A 61 kg press tool needs a shank that centres it in the ram and lifts its upper half.

- Ram: bore 70 H7, 100 deep. The clamp screw acts 32 mm above the ram's face. That face rests directly on the tool's top plate and carries the cutting force, so the shank must never bottom in the bore.
- Top plate: 25 thick, tapped M40 x 2 right through. A hardened plate lies against its underside and must not be touched.
- Transport: the whole tool, its halves tied together, hangs from a sling round the shank. That is the worst load, about 600 N.

The shank has to be tightened firmly by hand before the tool goes into the press. Yearly need: 10.

The shank only centres and lifts. It is 90 mm long, so 10 mm of the bore stay free above it and the cutting force can't reach it. The head is 69.9, an easy slide into 70 H7, with a wide chamfer down to 46 to find the bore.

The neck narrows to 55 at 32 mm, where the clamp screw acts. The cone above it keeps the shank from dropping and gives the sling a place to hold.

Below is a foot of 63 that tightens flat on the plate. The M40 x 2 thread ends 24 below it, 1 mm short of the hardened plate. A relief 4 mm long under the foot lets it seat fully. At the 37 mm core, 600 N makes 0.6 MPa.

An 8 mm hole in the side of the foot takes a pin spanner. All the rest is turned from C45 bar in two holdings, with no heat treatment.

CAD program (OpenSCAD, mm):

```openscad
// Shank.

$fn = 192;
eps = 0.01;

SHANK_PLAY = 0.1;
SHANK_D = 70 - SHANK_PLAY;
SHANK_H = 90;
SHANK_END_D = 46;
SHANK_CHAMFER = 7;
SHANK_HEAD_H = 38;
NECK_D = 55;
NECK_Z = 32;
FOOT_D = 63;
FOOT_H = 16;
SHANK_M = 40;  // ISO 261 fine thread
SHANK_PITCH = 2;
SHANK_THREAD_L = 24;
SHANK_CORE_D = SHANK_M - 1.5 * SHANK_PITCH;
SHANK_RELIEF = 2 * SHANK_PITCH;
SPANNER_D = 8;  // hole for a pin spanner
SPANNER_DEEP = 8;

core = SHANK_CORE_D / 2;

module shank() {
    difference() {
        rotate_extrude()
            polygon([
                [0, -SHANK_THREAD_L],
                [core, -SHANK_THREAD_L],
                [SHANK_M / 2, SHANK_M / 2 - core - SHANK_THREAD_L],
                [SHANK_M / 2, -SHANK_RELIEF],
                [core, -SHANK_RELIEF],
                [core, 0],
                [FOOT_D / 2, 0],
                [FOOT_D / 2, FOOT_H],
                [NECK_D / 2, NECK_Z],
                [SHANK_D / 2, SHANK_H - SHANK_HEAD_H],
                [SHANK_D / 2, SHANK_H - SHANK_CHAMFER],
                [SHANK_END_D / 2, SHANK_H],
                [0, SHANK_H]
            ]);
        translate([0, FOOT_D / 2 - SPANNER_DEEP, FOOT_H / 2])
            rotate([-90, 0, 0])
                cylinder(d = SPANNER_D, h = SPANNER_DEEP + eps);
    }
}

shank();
```
